A hydraulic power unit of about 24 kg rests on two feet at its front and needs a third at its back, so that it can be slid in and out of a pedestal and stand there unbolted.

The place to fix it is the rear face of a valve block, 50 mm square, whose centre is the datum. Two M6 screws already pass through the block: one 16 mm left and 16 mm up, the other 16 mm right and 16 mm down. The unit's centre plane lies 38 mm to the right. The runner on which the foot slides is 160 mm below the datum. The unit's tank ends 29 mm in front of this face.

The foot carries about 105 N. It is a damp place, though out of the direct jet. Sixty a year will do.

The tank ends well in front of the block's rear face, so a flat plate can hang straight down behind it. It needs no fold: 3 mm 304, laser-cut.

The top matches the 50 mm block and has two 6.6 mm holes for the screws that are already there, so the leg adds no fasteners of its own. Below the block the plate slants to the right and ends in a foot 30 mm wide, from 12 to 42 mm right of the datum. That brings the support in under the unit's middle, where the weight is, though the block sits off to one side.

The free length is 135 mm. Taken as 30 mm wide throughout and free at its foot, the plate would buckle at about 1.8 kN, seventeen times its load. All corners are rounded 3 mm, so the foot does not catch on the runner.

The part in build123d (millimetres):

```python
"""Pack leg. The pack's third foot, behind the tank. It lies under the damper block's screws; y points down."""

from build123d import *

CLEAR = {3: 3.4, 4: 4.5, 5: 5.5, 6: 6.6, 8: 9, 10: 11, 12: 12.5, 16: 16.5}
DOOR_SILL = 220
PACK_Z = 380
LEG_T, LEG_KNEE, LEG_FOOT = 3, 36, (12, 42)  # the foot's two ends, from the damper block's middle
DAMPER = 50
DAMPER_SCREW = 16
DAMPER_HOLES = [(-DAMPER_SCREW, -DAMPER_SCREW), (DAMPER_SCREW, DAMPER_SCREW)]

h, foot = DAMPER / 2, PACK_Z - DOOR_SILL
with BuildPart() as leg:
    with BuildSketch() as outline:
        Polygon((-h, -h), (h, -h), (h, LEG_KNEE), (LEG_FOOT[1], foot), (LEG_FOOT[0], foot), (-h, h), align=None)
        fillet(outline.vertices(), 3)
        with Locations(*DAMPER_HOLES):
            Circle(CLEAR[6] / 2, mode=Mode.SUBTRACT)
    extrude(amount=LEG_T)

result = leg.part
```
